- Lower half of the controller's case on a humanoid's back.
- Datum: the back plate's surface, z 0; x across, y up, in mm.
- Back plate: M2 threads at x ±41.5, y −15 and 17. It is 93 wide at the lower pair.
- Circuit board: 70 × 60 × 1.6, centred on (0, −6), top at z 7, with small parts underneath.
- Cover: meets this part at z 7, outline 76 × 66 with 4 mm corners, same centre. Four 2.2 × 9.5 tapping screws, driven from the plate's side, pass this part and the board at (±17.5, 20.5) and (±13.5, −32.5).
- USB plug, Mini-B: its moulding needs an opening of 11 × 9 in the upper edge at x 27, axis at z 9.
- Battery plug: enters the edge at −x, y −28.5, 10.2 wide, just above the board.
- Also on the board: the power switch, whose knob leaves the upper edge at x −27.5, and the adapter's jack, which opens at the edge at +x, y −28.5.
- Plugs are pushed onto the board by hand, many near y −7 and −15.
- Falls, dry rooms. 500 a year.

A shallow tray in ABS, with 2 mm walls and 1° of draft, holds the board off the metal plate and takes knocks. Moulding forms the posts, ribs and ears in one shot.

Four posts carry the board at z 5.4, exactly where the screws pass, so that the cover clamps it there. Between them, pushing in a plug would bend the board. Two pins and six short edge ribs therefore end 0.1 mm under it and catch it.

The screw heads must not touch the back plate, so they sit in counterbores 2 mm deep. From there a 9.5 mm screw reaches 4.5 mm past the board into the cover.

Four ears, 2.5 mm thick, take the M2 screws and stay within 89 mm of width. A lip 1 mm high on the rim locates the cover, and it is cut away at the ports. The USB plug reaches below the parting, so the wall is notched down to z 4.5 there.

The model, in CadQuery:

```python
"""Case base."""

import math
import cadquery as cq

CASE_L, CASE_W, CASE_R, WALL, BASE_H, COVER_H = 76, 66, 4, 2, 7, 10
CASE_MID = -6
CASE_TOP = CASE_MID + CASE_W / 2
BOARD_L = 70
BOARD_T = 1.6
BOARD_Z = BASE_H - BOARD_T
CASE_EARS, CASE_EAR_R, CASE_EAR_T = [(s * 41.5, v) for s in (-1, 1) for v in (-15, 17)], 3, 2.5
BOARD_SCREWS, CASE_SCREW_SEAT = [(s * x, y) for x, y in ((17.5, 20.5), (13.5, -32.5)) for s in (-1, 1)], 2
BOARD_POSTS = [(-6.7, -12), (20.3, -11.5)]
SUPPLY_Y = -28.5
USB_PLUG, USB_Z = (11, 9), BASE_H + 2  # room for a Mini-B plug's moulding, and its axis
USB_X = 27
SWITCH_X = -27.5
BATTERY_SOCKET = (10.2, 5.2, 9)


def paired(*places):
    return [(s * x, y) for x, y in places for s in (-1, 1)]


def case_section(z, inset):
    """The controller's outline at height z, drawn in by inset."""
    outline = (
        cq.Sketch()
        .rect(CASE_L - 2 * inset, CASE_W - 2 * inset)
        .vertices()
        .fillet(CASE_R - inset)
    )
    return cq.Workplane("XY", origin=(0, CASE_MID, z)).placeSketch(outline)


def case_hollow(rim, floor, draft):
    """The inside of a case half, from its rim to its floor."""
    depth = rim - floor
    return (
        case_section(floor, WALL + depth * math.tan(math.radians(draft)))
        .extrude(depth, taper=-draft)
        .faces("<Z")
        .edges()
        .fillet(WALL / 4)
    )


def edge_ports(depth):
    """Notches from the parting for USB, the power switch, the battery and the adapter's jack: x, y, length, width, height."""
    return [(USB_X, CASE_TOP, USB_PLUG[0], depth, USB_Z + USB_PLUG[1] / 2 - BASE_H), (SWITCH_X, CASE_TOP, 7, depth, 4.6),
            (-CASE_L / 2, SUPPLY_Y, depth, BATTERY_SOCKET[0] + 1, BATTERY_SOCKET[1] + 0.6), (CASE_L / 2, SUPPLY_Y, depth, 11.2, COVER_H + 1)]


base = case_section(0, -BASE_H * math.tan(math.radians(1))).extrude(BASE_H, taper=1)
base = base.union(case_section(BASE_H, WALL / 2 + 0.1).extrude(1, taper=3))
base = base.cut(case_hollow(BASE_H + 1, WALL, 1))
base = base.cut(
    cq.Workplane("XY", origin=(0, 0, BASE_H))
    .pushPoints([(x, y) for x, y, *_ in edge_ports(0)])
    .rect(12, 12)
    .extrude(2)
)
base = base.cut(
    cq.Workplane("XY", origin=(USB_X, CASE_TOP, USB_Z - USB_PLUG[1] / 2))
    .rect(USB_PLUG[0], 3 * WALL)
    .extrude(USB_PLUG[1] / 2, taper=-3)
)
base = base.cut(  # room under the battery's plug
    cq.Workplane("XY", origin=(-CASE_L / 2, SUPPLY_Y, BASE_H))
    .box(3 * WALL, BATTERY_SOCKET[0] + 1, 1)
)

ears = (
    cq.Workplane("XY")
    .pushPoints([(x - math.copysign(1, x), y) for x, y in CASE_EARS])
    .rect(2 * CASE_EAR_R + 2, 7)
    .extrude(CASE_EAR_T)
    .edges("|Z")
    .fillet(2)
)
base = base.union(ears)

boss = cq.Solid.makeCone(3.8, 2.6, BOARD_Z - WALL)
seat = cq.Solid.makeCone(2.4, 2.3, CASE_SCREW_SEAT)
base = base.union(
    cq.Workplane("XY", origin=(0, 0, WALL))
    .pushPoints(BOARD_SCREWS)
    .eachpoint(lambda loc: boss.moved(loc), True)
)
base = base.cut(
    cq.Workplane("XY")
    .pushPoints(BOARD_SCREWS)
    .eachpoint(lambda loc: seat.moved(loc), True)
)
base = base.cut(cq.Workplane("XY").pushPoints(BOARD_SCREWS).circle(1.25).extrude(BASE_H))
base = base.cut(cq.Workplane("XY").pushPoints(CASE_EARS).circle(1.2).extrude(CASE_EAR_T))

# ribs and posts under the board, where plugs are pushed in
ribs = (
    cq.Workplane("XY", origin=(0, 0, WALL))
    .pushPoints(paired(*[(BOARD_L / 2, y) for y in (-19, -4, 13.5)]))
    .rect(3, 1.4)
    .extrude(BOARD_Z - WALL - 0.1, taper=1)
)
posts = (
    cq.Workplane("XY", origin=(0, 0, WALL))
    .pushPoints(BOARD_POSTS)
    .circle(0.9)
    .extrude(BOARD_Z - WALL - 0.1, taper=1)
)
base = base.union(ribs).union(posts)

result = base
```
